- Carries a scooter's rear end on a paddock stand, from a socket at its top down to the wheels and floor frame.
- Datum: axle line; x to the rear, z up, with the floor frame's leg level. Everything lies in one vertical plane.
- Lower end: faces a 32 mm leg end at x 131, z -10.5, and slides on a 27.8 mm plug that stands 55 mm out of it. An M8 screw crosses both at x 103.
- Axle: a bush on the axle line with a 15 mm waist, grooved to 16 mm radius, must bear on the arm. Wheels 76 mm across turn on both sides, 40 mm apart.
- Top: a cross-lying socket, 30 mm outside, centred at x 202, z 342, rising 2° inboard.
- A brace lug sits at about x 314, z 252.
- Load: 1,000 N down, 127.5 mm to the side of the arm's plane.
- Make 3,000 a year.

A single S235 tube reaches all four neighbours with three bends in one plane, each of 50 mm radius. From the leg it turns back through 167° round the front, where the outside of the bend lies in the bush's groove. It then slopes up at 13°, stands almost upright for the brace, and leans forward to the socket.

The top of the upright is loaded 127.5 mm sideways and 111 mm forward: 169 Nm on 1,587 mm³ is 106 MPa. That is why the tube is 32 x 2.5 mm; it also leaves 2 mm of wall once the end is reamed to 28 mm for the plug. The bore stops 11 mm before the bend.

The lower end stops 0.5 mm short of the leg, so coated ends can't keep the 8.2 mm screw holes from lining up. The top is coped to the socket and ends 6 mm short of its axis, which avoids a feather edge.

CAD program (OpenSCAD, mm):

```openscad
// Arm.

$fn = 96;

TUBE_D = 32;
BEND_R = 50;
ARM_WALL = 2.5;
LEG_Z = -10.5;
SEAM_X = 131;
COPE_BACK = 6;  // a coped end stops short of the other tube's axis, so that it has no feather edge
// the arm's straights, against the legs
SLOPE_ANGLE = 13;
UPRIGHT_ANGLE = 88;
NECK_ANGLE = 165;
// corner to corner, but the slope from the end of the return bend
SLOPE_L = 266;
UPRIGHT_L = 164;
NECK_L = 118;
// both tubes are reamed, which takes out the seam bead and the wall's scatter
JOINT_BORE = 28;
JOINT_DEPTH = 58;
// a close hole limits the arm's roll on the spigot
JOINT_AT = 28;
JOINT_HOLE = 8.2;
SEAM_GAP = 0.5;  // the arm stops short of the leg, so that the coated ends don't butt before the holes line up
SOCKET_D = 30;
CAMBER = 2;  // the socket rises inboard, so that the scooter stands upright once the frame has flexed under it
BUSH_WAIST = 15;
TUBE_R = TUBE_D / 2;
eps = 0.01;

// A direction in the side view, [x, z], rising from the legs by this angle.
function toward(angle) = [cos(angle), sin(angle)];

function unit(v) = v / norm(v);

// the seam is the origin
BEND_X = sqrt(pow(BEND_R + TUBE_R + BUSH_WAIST / 2, 2) - pow(BEND_R + LEG_Z, 2));
RETURN_LEAD = BEND_R / tan(SLOPE_ANGLE / 2);
RETURN_CORNER = [BEND_X - RETURN_LEAD - SEAM_X, 0];
KNEE = RETURN_CORNER + toward(SLOPE_ANGLE) * (RETURN_LEAD + SLOPE_L);
SHOULDER = KNEE + toward(UPRIGHT_ANGLE) * UPRIGHT_L;
HEAD = SHOULDER + toward(NECK_ANGLE) * NECK_L;
ARM_LINE = [[-SEAM_GAP, 0], RETURN_CORNER, KNEE, SHOULDER, HEAD - toward(NECK_ANGLE) * COPE_BACK];

// Points along the rounded line, each with its heading; both ends run on by extra.
function bent_path(corners, extra) =
    let (
        last = len(corners) - 1,
        first_dir = unit(corners[1] - corners[0]),
        last_dir = unit(corners[last] - corners[last - 1])
    )
    concat(
        [[corners[0] - first_dir * extra, atan2(first_dir.y, first_dir.x)]],
        [
            for (i = [1 : last - 1])
            let (
                back = unit(corners[i - 1] - corners[i]),
                onward = unit(corners[i + 1] - corners[i]),
                angle = acos(back * onward),
                lead = BEND_R / tan(angle / 2),
                side = sign(cross(-back, onward)),  // 1 bends to the left, -1 to the right
                heading = atan2(-back.y, -back.x),
                centre = corners[i] + back * lead + side * BEND_R * toward(heading + 90),
                steps = ceil((180 - angle) * $fn / 360)
            )
            for (k = [0 : steps])
            let (h = heading + side * (180 - angle) * k / steps)
            [centre - side * BEND_R * toward(h + 90), h]
        ],
        [[corners[last] + last_dir * extra, atan2(last_dir.y, last_dir.x)]]
    );

module bent_rod(corners, r, extra = 0) {
    path = bent_path(corners, extra);
    n = $fn;
    rings = len(path);
    points = [
        for (station = path)
        let (across = toward(station[1] + 90))
        for (i = [0 : n - 1])
        let (
            a = 360 * i / n,
            p = station[0] + across * r * cos(a)
        )
        [p.x, r * sin(a), p.y]
    ];
    faces = concat(
        [[for (i = [0 : n - 1]) n - 1 - i]],
        [
            for (k = [0 : rings - 2], i = [0 : n - 1])
            let (j = (i + 1) % n)
            [k * n + i, k * n + j, (k + 1) * n + j, (k + 1) * n + i]
        ],
        [[for (i = [0 : n - 1]) (rings - 1) * n + i]]
    );
    polyhedron(points = points, faces = faces, convexity = 10);
}

module bent_tube(corners, wall) {
    difference() {
        bent_rod(corners, TUBE_R);
        bent_rod(corners, TUBE_R - wall, extra = eps);
    }
}

// cope for the socket
module cope() {
    translate([HEAD.x, 0, HEAD.y])
        rotate([90 + CAMBER, 0, 0])
            cylinder(h = 2 * TUBE_D, d = SOCKET_D, center = true);
}

module joint_bore() {
    translate([-JOINT_DEPTH, 0, 0])
        rotate([0, 90, 0])
            cylinder(h = JOINT_DEPTH, d = JOINT_BORE);
}

module joint_hole() {
    translate([-JOINT_AT, 0, 0])
        rotate([90, 0, 0])
            cylinder(h = 2 * TUBE_D, d = JOINT_HOLE, center = true);
}

difference() {
    bent_tube(ARM_LINE, ARM_WALL);
    cope();
    joint_bore();
    joint_hole();
}
```
